A sliding carrier in the side of a rotary stage is pushed toward its gear by one set screw. The bridge spans the open pocket and holds that screw. Heights are from the stage's mounting face, depths from the base's side face.
- Pocket: open from 8.9 to 35 mm high.
- Seat in the base: a slot 10 mm wide and 6 deep, open at the mounting face, with a round upper end centred at 38. M3 threads at heights 5 and 38, 7 mm deep from the seat's floor.
- Carrier: its side lies 10 mm deep. The M3×10 set screw must meet it at height 32.5 and press it against two stops on the gear's side.
- Nothing may stand out of the side face or below the mounting face.
- Push: 35 N from the gear teeth.
- One per stage, 300 a year.

The bridge is a small beam on two screws 33 mm apart, with the push 5.5 mm from the upper one. At 35 N the bending moment there is 35 × 27.5 × 5.5 / 33 = 160 N mm. On a bar 9.8 × 6 mm, less the 3 mm thread, that is about 4 MPa. Tightening the set screw against the stops loads the bridge far more: 0.5 N m on the key gives about 0.5 / (0.2 × 0.003) = 830 N, so 830 × 27.5 × 5.5 / 33 = 3800 N mm and 93 MPa. That is a third of the yield of 6061-T6, about 275 MPa, so 6061-T6 is ample.

The full 6 mm of thickness goes to the set screw's thread. Counterbores 3.3 mm deep sink the M3 heads and leave 2.7 mm under them.

The width of 9.8 mm gives 0.2 mm of play in the slot. The upper end is round like its seat and the foot is square, so the bridge can't go in upside down. The foot stops 0.5 mm above the mounting face.

It is milled from bar in two set-ups and anodised with the thread masked.

The model, in build123d:

```python
"""Mesh bridge. Its screw pushes the carrier toward the wheel and preloads it against the two stops.

x is the height above the mounting face. z points outward from the seat's floor, so the side face is at z = 6.
"""

from build123d import *

CLEAR = {3: 3.4, 4: 4.5}  # clearance holes
AXIS_Z = 22
MESH_Z = 10.5  # the mesh screws act close under the roof, on which the carrier slides
BRIDGE_SLOT = 10
BRIDGE_T = 6
BRIDGE_PLAY = 0.2
BRIDGE_FOOT, BRIDGE_SCREWS, BRIDGE_CBORE_DEPTH = 0.5, (5, 38), 3.3  # heights above the base's underside
M3_CBORE = 6


def bridge_outline():
    """Round at the top and square at the foot, so that it can't go in upside down."""
    width, top = BRIDGE_SLOT - BRIDGE_PLAY, BRIDGE_SCREWS[1]
    with BuildSketch(mode=Mode.PRIVATE) as outline:
        with Locations((BRIDGE_FOOT, 0)):
            Rectangle(top - BRIDGE_FOOT, width, align=(Align.MIN, Align.CENTER))
        with Locations((top, 0)):
            Circle(width / 2)
    return outline.sketch


with BuildPart() as bridge:
    extrude(bridge_outline(), amount=BRIDGE_T)
    with Locations(*[(height, 0, BRIDGE_T) for height in BRIDGE_SCREWS]):
        CounterBoreHole(CLEAR[3] / 2, M3_CBORE / 2, BRIDGE_CBORE_DEPTH)
    with Locations((AXIS_Z + MESH_Z, 0)):
        Hole(3 / 2)  # M3

result = bridge.part
```
